A slotted steel link, 6 mm thick, stops a wafer dryer's door when it is wide open, and one kind of pin must serve at two places on it. As a guide, the pin crosses two fixed lugs, each 5 mm thick with a 6.2 mm hole and 9.6 mm apart, while the link's 6.3 mm slot slides along it at every opening; at the link's tail it passes a 6 mm hole and holds a rubber ring, 7 mm thick with a 6 mm bore, on either side, and these rings strike the lugs before the slot's end reaches the guide. A push of 150 N on the open door, 402 mm from the hinge, puts 150 × 402 / 47 = 1,280 N on the link, whose arm is 47 mm; the pins must come out for service, and 400 are needed a year.

Both stacks are nearly the same: 9.6 + 2 × 5 = 19.6 mm over the lugs, and 6 + 2 × 7 = 20 mm over link and rings. So one pin with 20 mm between head and clip groove fits both places.

The shank is 5.9 mm, to pass the 6 mm holes. Crushed rings let the slot's end load its middle, and the lugs answer 7.3 mm to either side: 640 × (7.3 − 1.5) = 3,700 N mm, and 3,700 / (π/32 × 5.9³) = 184 N/mm². Annealed 304 yields at little more than that. Hardened 17-4PH yields at over 1,000 N/mm², and also resists wear where the slot slides.

It is turned in one piece. The head is 10 mm across and 2 mm thick, too large for any of the holes. A groove 5 mm across and 0.75 mm wide takes a snap-on clip, so the pin comes out without force. The tip is chamfered by 0.6 mm to find its way through the stack.

The part in FreeCAD (millimetres):

```python
"""Stay pin. z = 0 under its head."""

import FreeCAD as App
import Part
from FreeCAD import Vector

PIN_PLAY = 0.1
PIN_TIP = 0.6
STAY_PIN = 6
STAY_PIN_HEAD = 10
STAY_GAP = 9.6
FACE_T = 5
STAY_GRIP, STAY_CLIP = STAY_GAP + 2 * FACE_T + 0.4, 5  # from the guide pin's head to its groove for DIN 6799
CLIP_GROOVE_W = 0.75


def turn(*profile):
    """Revolves a profile of (diameter, z) about z."""
    points = [Vector(d / 2, 0, z) for d, z in profile]
    face = Part.Face(Part.makePolygon(points + points[:1]))
    return face.revolve(Vector(0, 0, 0), Vector(0, 0, 1), 360)


def groove(inner, outer, z0, z1):
    return turn((inner, z0), (outer, z0), (outer, z1), (inner, z1))


d, tip = STAY_PIN - PIN_PLAY, -STAY_GRIP - 3
p = turn((0, 2), (STAY_PIN_HEAD - 1, 2), (STAY_PIN_HEAD, 1.5), (STAY_PIN_HEAD, 0), (d, 0), (d, tip + PIN_TIP), (d - 2 * PIN_TIP, tip), (0, tip))
p = p.cut(groove(STAY_CLIP, STAY_PIN, -STAY_GRIP, -STAY_GRIP - CLIP_GROOVE_W))

result = p
Part.show(result)
```
